Two meshing gears pump oil inside this part, which is clamped between a flat cover below and a flat body above. Datum: drive axis; y points to the delivery side.

1. The gears are 11.92 mm across the tips and 4.57 mm wide, with axes at (0, 0) and (-10.3, 0).
2. Their side play must be 0.02 to 0.04 mm in all.
3. Oil enters through a 6 mm hole in the cover at (0, -16) and leaves at 2.0 MPa through a 4 mm hole in the body at (0, 16).
4. Both neighbours are 54 mm discs. Four M4 screws at 45° and two 4 mm dowels at 200° and 340°, all on a 40 mm circle, pass through the stack.
5. It runs in mineral oil at 5 to 40 °C.
6. 3,000 are needed a year.

Leakage past the gears sets every accurate size here. The plate is 4.6 mm thick, which leaves 0.03 mm of side play for gears 4.57 mm wide. Grey iron can be ground to that thickness and flatness, and the ground faces seal without gaskets.

The two chambers are 12 mm bores at 10.3 mm centres, so the tips run with 0.04 mm of clearance. They are finished in the same set-up as the dowel holes, because the dowels alone align them with the bearings in the neighbouring parts.

A 4 mm wide slot joins each port to the gears. Both slots aim at the point midway between the axes, so each opens where the teeth part or close and leaves the rest of the chamber wall to seal.

The thinnest wall lies between the idler's chamber and the dowel at 200°. It is 2.9 mm, nearer the suction side, where the pressure round the gear is still low.

The model, in CadQuery:

```python
"""Chamber plate."""

from math import atan2, cos, degrees, hypot, radians, sin
import cadquery as cq

PUMP_D = 54
PLATE_T = 4.6
CENTRES = 10.3
CHAMBER_D = 12
AXES = [(0, 0), (-CENTRES, 0)]
PUMP_PCD = 40
DOWEL_ANGLES = (200, 340)
DOWEL_D = 4
PORT_Y = 16
PORT_D = 4


def circle_of(pcd, count=4, start=45):
    return [(pcd / 2 * cos(radians(start + k * 360 / count)), pcd / 2 * sin(radians(start + k * 360 / count))) for k in range(count)]


PUMP_HOLES, DOWELS = circle_of(PUMP_PCD), [circle_of(PUMP_PCD, 1, angle)[0] for angle in DOWEL_ANGLES]


def pump_disc(thickness):
    return (
        cq.Workplane("XY")
        .circle(PUMP_D / 2)
        .extrude(thickness)
        .pushPoints(PUMP_HOLES)
        .circle(4.5 / 2)
        .cutThruAll()
    )


plate = pump_disc(PLATE_T).pushPoints(DOWELS).circle(DOWEL_D / 2).cutThruAll()

for axis in AXES:
    plate = plate.pushPoints([axis]).circle(CHAMBER_D / 2).cutThruAll()

for y in (-PORT_Y, PORT_Y):
    plate = (
        plate.pushPoints([(-CENTRES / 4, y / 2)])
        .slot2D(hypot(CENTRES / 2, y) + PORT_D, PORT_D, degrees(atan2(y, CENTRES / 2)))
        .cutThruAll()
    )

result = plate
```
